- Gives a servo motor's rotor, about 11 kg, metal that can be drilled away to balance it. One ring sits at each end of the core, 10,000 a year in all.
- Shaft seat: steel, 50.06 mm js6. The ring must stay tight without a key, up to 126 °C and 2000 rpm.
- One face lies against the core and close to the ends of its magnets, which reach 45.4 mm radius. It must not bridge their field.
- The magnets are glued on after the rings, from outside.
- The finished rotor is slid through a 93 mm bore.
- Along the shaft, 8 mm is free between the core and a collar.

A steel ring would lead the magnets' field from pole to pole at the core's ends, so the ring is aluminium, 6061-T6. It also drills easily: an 8 mm hole 6 mm deep, 36 mm from the axis, removes 0.8 g, or 29 g mm.

Aluminium loosens on a hot steel shaft. From 20 to 126 °C the fit loses 11.7e-6 × 50 × 106 = 0.06 mm. The bore is 49.96 mm, so it starts 0.10 mm tight, or about 0.08 at worst with tolerances. Some grip always remains. At 20 °C, the hoop stress is about 110 MPa, well below yield. Heated to 180 °C, the ring opens by 0.19 mm and slips on.

The ring fills the 8 mm of room. At 88 mm across it backs up most of the magnets' ends, yet stays inside their outer surface and clear of the bore. A plain ring like this is turned from thick-walled tube, with 0.5 mm chamfers.

The part in OpenSCAD (millimetres):

```openscad
// Balance ring.

$fn = 180;

lead_in = 0.5;
core_bore = 50;
core_fit = 0.06;
ring_d = 88;
ring_t = 8;
ring_fit = 0.1;  // the balance rings are shrunk on at 180 C, and stay tight on the hot rotor
ring_bore = core_bore + core_fit - ring_fit;

module ring(bore, outside, width, edge) {
    rotate_extrude()
        translate([bore / 2, 0])
            chamfered_rect((outside - bore) / 2, width, edge);
}

module chamfered_rect(w, h, c) {
    polygon([
        [c, 0], [w - c, 0],
        [w, c], [w, h - c],
        [w - c, h], [c, h],
        [0, h - c], [0, c]
    ]);
}

ring(bore = ring_bore, outside = ring_d, width = ring_t, edge = lead_in);
```
